A vacuum chamber in a carton gripper needs sealing between its milled aluminium body and the flat 3 mm aluminium plate below. Both are 220 × 344 mm with 4 mm corner radii; measured from the centre, the body has nine pockets in columns at x = 0 (80 wide) and ±73 (50 wide) and rows at y = 0 (100 long) and ±109 (102 long), with 8.5 mm corner radii. Notches 12 mm wide and 6 mm deep in the body's ribs join the pockets into one chamber. Sixteen M3 screws at x = ±44 and ±103, y = ±54 and ±165 clamp the joint, and small air ports in the plate open into the pockets. The vacuum reaches 0.7 bar, the air carries carton dust, and 200 a year are wanted.

Only the outer rim really has to seal, but a bare frame would leave the plate unsupported in the middle. So I use one sheet that follows the whole face of the body, with nine openings the size of its pockets. The ribs between them are 8 mm wide and hold the plate level, and no port is covered.

The material is 1 mm NBR sheet, squeezed to 0.85 mm at the screws. These are small and up to 111 mm apart, so midway between them the 3 mm plate bends and hardly squeezes the sheet. There the vacuum makes the seal: at 0.7 bar, on about 540 cm² of pockets, it draws the plate up with 3.8 kN, and the soft sheet takes up the unevenness of the two painted faces.

The inner screws pass where two ribs cross. There the 8.5 mm corner radii of the openings leave extra rubber round each 3.4 mm hole, so it doesn't tear. The rim is 12 mm wide, enough for the outer screws. Cutting by laser needs no tool, which suits 200 a year.

The part in CadQuery (millimetres):

```python
"""Gripper gasket."""

import cadquery as cq

CLEARANCE = {3: 3.4, 4: 4.5, 5: 5.5, 6: 6.6, 10: 11, 12: 13.5}
GRIPPER_X = 220
GRIPPER_Y = 344
GRIPPER_CORNER = 4
CELL_X, CELL_Y = ((-73, 50), (0, 80), (73, 50)), ((-109, 102), (0, 100), (109, 102))  # vacuum cells: centre and size
CELL_CORNER = 8.5
GASKET = 1
PORT_SCREWS = [(x, y) for x in (-103, -44, 44, 103) for y in (-165, -54, 54, 165)]
PORT_SCREW = 3
CELLS = [(x, y, width, length) for x, width in CELL_X for y, length in CELL_Y]


def make_gripper_gasket():
    gasket = (
        cq.Workplane("XY")
        .box(GRIPPER_X, GRIPPER_Y, GASKET, centered=(True, True, False))
        .edges("|Z")
        .fillet(GRIPPER_CORNER)
        .faces(">Z")
        .workplane(origin=(0, 0, GASKET))
        .pushPoints(PORT_SCREWS)
        .hole(CLEARANCE[PORT_SCREW])
    )
    for x, y, width, length in CELLS:
        cell = (
            cq.Workplane("XY")
            .box(width, length, GASKET, centered=(True, True, False))
            .edges("|Z")
            .fillet(CELL_CORNER)
            .translate((x, y, 0))
        )
        gasket = gasket.cut(cell)
    return gasket


result = make_gripper_gasket()
```
